In a parallel gripper, this link swings a finger and is itself swung by a crosshead.

- Datum: its pivot, a fixed 4 mm pin between two walls 20.5 mm apart.
- The finger, 8 mm thick, hinges on a 4 mm pin 56 mm from the pivot.
- The crosshead, also 8 mm thick, pulls a 4 mm pin 16 mm from the pivot. It moves straight up and down, and takes the pin in a level slot 4.05 mm wide. With the link upright and the jaws shut, this pin lies toward the gripper's middle, 27 degrees below level.
- The link swings 54 degrees outward from upright.
- A second link, 10 mm wide, runs parallel to it, 16 mm away when the jaws are shut.
- The crosshead's pull is up to 500 N for each link.
- The link must not let the finger twist sideways. It is in plain sight.
- 800 a year.

Sideways stiffness asks for a wide hinge, so the link fills the gap: 20 mm thick, with 0.25 mm free at each side. It is forked at both ends. Slots of 8.2 mm take finger and crosshead between tines of 5.9 mm, so each pin is held on both sides.

The arm is 10 mm wide and leaves 6 mm to its neighbour. The greatest moment at the pivot is 500 N x 16 mm = 8 N m. Beside the 4.05 mm hole the section modulus is 311 mm³, which gives 26 MPa. The tail, 8 mm wide at its tip, sees about 30 MPa at the root of its slot. 6061-T6 bears several times that.

It is milled from bar in two set-ups, and a side and face cutter makes both slots. The pivot hole runs free on its pin. The two end holes are reamed 0.02 mm tight, so those pins stay in the link. One turns in the finger; the other turns in the crosshead's slot and slides 1.7 mm along it as the link swings. A 3.5 mm radius eases the corner between arm and tail. Anodising gives a hard, coloured surface.

The part in build123d (millimetres):

```python
"""Outer link. Forked at the finger, and at the tail where the crosshead drives it. Drawn lying flat: the pivot is at the origin, y is up when the link stands upright, and -x points to the gripper's middle."""

import math
from typing import NamedTuple
from build123d import *

LINK_L = 56
LINK_W = 10
LINK_T = 20
PIN = 4
TAIL, JAW_SWING = 16, 54
TAIL_AT = (-TAIL * math.cos(math.radians(JAW_SWING / 2)), -TAIL * math.sin(math.radians(JAW_SWING / 2)))
FINGER_T = 8
LEAD_IN = 0.5
PRESS = 0.02
PITCH = {2.5: 0.45, 3: 0.5, 4: 0.7, 5: 0.8, 6: 1, 8: 1.25, 10: 0.75, 12: 1.75, 20: 1.5}  # M10 and M20 are fine threads
CLEARANCE = {2.5: 2.9, 3: 3.4, 4: 4.5, 5: 5.5, 6: 6.6, 8: 9}
COUNTERBORE, BUTTON_COUNTERBORE = {3: 5.8, 4: 8, 5: 10, 6: 11, 8: 14}, {4: 8.5}
DOWN = (Align.CENTER, Align.CENTER, Align.MAX)


class Holes(NamedTuple):
    """Like holes. Each mouth has its z out of the material. Kinds: drilled, reamed, bored (d is the hole's); tapped, tapped through, clear, countersunk, counterbored (d is the screw's)."""

    kind: str
    d: float
    depth: float
    mouths: list
    seat: float = 0  # how far below the mouth a sunk head lies
    button: bool = False  # the screws have low, wide button heads

    counterbore = property(lambda holes: (BUTTON_COUNTERBORE if holes.button else COUNTERBORE)[holes.d])


def spots(plane, points):
    return [plane.location * Pos(*p) for p in points]


def top(z):
    return Plane.XY.offset(z)


def drill(sets):
    """Cuts sets of holes in the part that is being built."""
    for holes in sets:
        with Locations(*holes.mouths):
            d = CLEARANCE[holes.d] if holes.kind in ("clear", "countersunk", "counterbored") else holes.d
            Cylinder(d / 2, holes.depth, align=DOWN, mode=Mode.SUBTRACT)
            if holes.kind == "tapped":
                Cylinder((d - PITCH[d]) / 2, holes.depth + 3 * PITCH[d], align=DOWN, mode=Mode.SUBTRACT)
            elif holes.kind == "reamed":
                Cylinder(d / 2 - 0.1, holes.depth + 0.5, align=DOWN, mode=Mode.SUBTRACT)
            elif holes.kind == "counterbored":
                Cylinder(holes.counterbore / 2, holes.seat, align=DOWN, mode=Mode.SUBTRACT)
            elif holes.kind == "countersunk":
                rim = 1.12 * holes.d + holes.seat
                Cone(1, rim, rim - 1, align=DOWN, mode=Mode.SUBTRACT)
            elif holes.kind == "bored":
                Cone(d / 2 - LEAD_IN, d / 2 + LEAD_IN, 2 * LEAD_IN, align=DOWN, mode=Mode.SUBTRACT)


def block(xs, ys, zs, mode=Mode.ADD):
    """Adds or cuts a box between the given sides."""
    with Locations((sum(xs) / 2, sum(ys) / 2, sum(zs) / 2)):
        Box(*(abs(b - a) for a, b in (xs, ys, zs)), mode=mode)


def strap(plane, a, ra, b, rb):
    """Two circles and their common tangents."""
    a, b = Vector(a), Vector(b)
    along, lean = (b - a).normalized(), math.degrees(math.acos((ra - rb) / (b - a).length))
    left, right = along.rotate(Axis.Z, lean), along.rotate(Axis.Z, -lean)
    with BuildSketch(plane) as sketch:
        with BuildLine():
            Line(a + right * ra, b + right * rb)
            ThreePointArc(b + right * rb, b + along * rb, b + left * rb)
            Line(b + left * rb, a + left * ra)
            ThreePointArc(a + left * ra, a - along * ra, a + right * ra)
        make_face()
    return sketch.sketch


OUTER_LINK_HOLES = [Holes("reamed", PIN + 0.05, LINK_T, [Pos(0, 0, LINK_T / 2)]), Holes("reamed", PIN - PRESS, LINK_T, spots(top(LINK_T / 2), [(0, LINK_L), TAIL_AT]))]
FORK_GAP = FINGER_T + 0.2
OUTER_FORK = 9


def outer_link_outline():
    with BuildSketch() as sketch:
        add(strap(Plane.XY, (0, 0), LINK_W / 2, (0, LINK_L), LINK_W / 2))
        add(strap(Plane.XY, (0, 0), LINK_W / 2, TAIL_AT, LINK_W / 2 - 1))
        fillet(sketch.vertices().filter_by(lambda v: abs(v.X + LINK_W / 2) < 0.01 and 0 < v.Y < LINK_W), 3.5)
    return sketch.sketch


with BuildPart() as link:
    extrude(outer_link_outline(), LINK_T / 2, both=True)
    block((-LINK_W, LINK_W), (LINK_L - OUTER_FORK, LINK_L + LINK_W), (-FORK_GAP / 2, FORK_GAP / 2), Mode.SUBTRACT)
    block((-2 * TAIL, -LINK_W / 2 - 0.5), (-TAIL, TAIL), (-FORK_GAP / 2, FORK_GAP / 2), Mode.SUBTRACT)
    drill(OUTER_LINK_HOLES)

result = link.part
```
